We need the fixed half of a drone arm's folding joint, 6,000 a year. Take the fold plane and the arm tube's axis as zero; the rotor is outboard.

Inboard, it holds a 50 mm tube with a 47 mm bore that ends 4 mm short of the fold plane. The tube has a 5.3 mm hole in one side, 22 mm inboard. Cables must pass at the tube's full bore.

Outboard, the moving half meets it face to face on a 59 mm ring. That half turns down 92° on a 10 mm cross pin in the fold plane, 40 mm below the axis. Its knuckle is 22 mm wide over the bushes, and the pin's shoulder is 40 mm long.

On top, a latch rod with an eye 6 mm wide swings on a 5 mm pin, 40 mm inboard and 40 mm up, and pulls outboard with 650 N. The rotor lifts 402 N, 525 mm outboard. Rain and spray reach everything.

Lift presses the upper faces together and pulls on the pin. With 402 × 0.525 = 211 N m and 69.5 mm from pin to upper edge, each carries 3.0 kN. The fork's two cheeks are 8.6 mm thick, so the pin bears on them with 3,000 / (2 × 8.6 × 10) = 17 MPa, modest for cast A356.

Sleeve, knuckle and lugs form one gravity die casting, then milled in three set-ups. The gap between the cheeks is 22.8 mm, which leaves the bushes 0.4 mm a side.

The sleeve is 70 mm long, with a 50.1 mm bore and a 4 mm lip that stops the tube. A 1.5 mm saw slit and two M5 screws clamp it, so the tube can be replaced. A screw in the side boss enters the tube's hole and fixes its angle. The top lug has a 6.4 mm slot, open upward, in which the latch rod can swing back.

The part in CadQuery (millimetres):

```python
"""Hinge fork."""

import math
import cadquery as cq

TUBE_D = 50
TUBE_WALL = 1.5
SEAT_PLAY = 0.1
TUBE_BORE = TUBE_D - 2 * TUBE_WALL
SLEEVE_D = 59
FORK_LENGTH = 70
HINGE_LIP = 4
PIN_DROP = 40
PIN_D = 10
KNUCKLE_R = 10
FORK_HALF = 20
GAP_HALF = 11.4
PINCH_DROP, PINCH_HALF, SLIT, SLIT_SAW, SLIT_DROP = 34, 9, 1.5, 63, 52
FORK_PINCH_X = (-63, -51)
CLOCK_X = 22
LATCH_Z = 40
ROD_EYE_X = -40
LATCH_HALF = 10
ROD_SLOT = 6.4
CLOCK_SEAT = 31


def lug(corners, r, half):
    """A cast lug with draft to both sides of the plane y = 0."""
    outline = cq.Sketch().polygon([*corners, corners[0]]).vertices().fillet(r)
    return cq.Workplane("XZ").placeSketch(outline).extrude(half, both=True, taper=2)


def slit_centres(screws_x):
    """Where the slitting saw starts and ends."""
    inner, outer = sorted(screws_x, key=abs)
    return outer + math.copysign(45, outer), inner + math.copysign(16, inner)


def pinch_cuts(screws_x):
    """The saw slit and two M5 pinch screws of a tube clamp."""
    start, end = slit_centres(screws_x)
    screws = [(x, -PINCH_DROP) for x in screws_x]
    slit = (
        cq.Workplane("XZ")
        .center((start + end) / 2, -SLIT_DROP)
        .slot2D(abs(start - end) + SLIT_SAW, SLIT_SAW)
        .extrude(SLIT / 2, both=True)
    )
    clearance = cq.Workplane("XZ").pushPoints(screws).circle(5.5 / 2).extrude(-PINCH_HALF)
    tapped = cq.Workplane("XZ").pushPoints(screws).circle(5 / 2).extrude(PINCH_HALF + 4)
    return slit, clearance, tapped


def hinge_sleeve(length):
    """The cast sleeve of a hinge half, which runs from the fold towards -x."""
    end = length - 0.1
    lean = SLEEVE_D * math.tan(math.radians(1.5))
    envelope = (
        cq.Workplane("XY")
        .polyline([(0, -SLEEVE_D), (0, SLEEVE_D), (lean - end, SLEEVE_D), (-end, 0), (lean - end, -SLEEVE_D)])
        .close()
        .extrude(SLEEVE_D, both=True)
    )
    clock_boss = cq.Workplane("ZX", origin=(-CLOCK_X, 20, 0)).circle(14 / 2).extrude(CLOCK_SEAT - 20, taper=5)
    return cq.Workplane("YZ").circle(SLEEVE_D / 2).extrude(-length).intersect(envelope).union(clock_boss)


def knuckle(half):
    eye = cq.Workplane("XZ").center(0, -PIN_DROP).circle(KNUCKLE_R).extrude(half, both=True, taper=1.5)
    web = (
        cq.Workplane("XZ")
        .polyline([(-1, -10), (-20, -10), (-20, -32), (-7, -PIN_DROP - 7), (-1, -PIN_DROP)])
        .close()
        .extrude(half, both=True, taper=1.5)
    )
    return eye.union(web)


def tube_seat(length):
    """The stepped bore for the tube, with a 45 degree lead-in at its mouth."""
    seat_r = (TUBE_D + SEAT_PLAY) / 2
    return (
        cq.Workplane("XY")
        .polyline([
            (-length, 0),
            (-length, seat_r + 1.2),
            (-length + 1.2, seat_r),
            (-HINGE_LIP, seat_r),
            (-HINGE_LIP, TUBE_BORE / 2),
            (0, TUBE_BORE / 2),
            (0, 0),
        ])
        .close()
        .revolve(360, (0, 0, 0), (1, 0, 0))
    )


x0, x1 = min(FORK_PINCH_X) - 6, max(FORK_PINCH_X) + 6
pinch_lug = lug([(x0, -22), (x0, -PINCH_DROP - 7), (x1, -PINCH_DROP - 7), (x1, -22)], 4, PINCH_HALF)
latch_lug = lug(
    [(ROD_EYE_X - 18, 22), (ROD_EYE_X + 22, 22), (ROD_EYE_X + 6, LATCH_Z + 6), (ROD_EYE_X - 6, LATCH_Z + 6)],
    4,
    LATCH_HALF,
)

fork = hinge_sleeve(FORK_LENGTH).union(knuckle(FORK_HALF)).union(pinch_lug).union(latch_lug)

fork = fork.cut(tube_seat(FORK_LENGTH))
fork = fork.cut(cq.Workplane("ZX", origin=(-CLOCK_X, CLOCK_SEAT - 10, 0)).circle(5 / 2).extrude(10))
for tool in pinch_cuts(FORK_PINCH_X):
    fork = fork.cut(tool)

GAP_FLOOR = SLEEVE_D / 2 + 0.2
SLOT_FLOOR = SLEEVE_D / 2 + 1

gap = (
    cq.Workplane("XY")
    .box(36, 2 * GAP_HALF, 60 - GAP_FLOOR, centered=(False, True, False))
    .translate((-24, 0, -60))
)
rod_slot = (
    cq.Workplane("XY")
    .box(60, ROD_SLOT, 60 - SLOT_FLOOR, centered=(True, True, False))
    .translate((ROD_EYE_X, 0, SLOT_FLOOR))
)
pin_hole = cq.Workplane("XZ").center(0, -PIN_DROP).circle(PIN_D / 2).extrude(FORK_HALF, both=True)
latch_hole = cq.Workplane("XZ").center(ROD_EYE_X, LATCH_Z).circle(5 / 2).extrude(LATCH_HALF, both=True)

result = fork.cut(gap).cut(rod_slot).cut(pin_hole).cut(latch_hole)
```
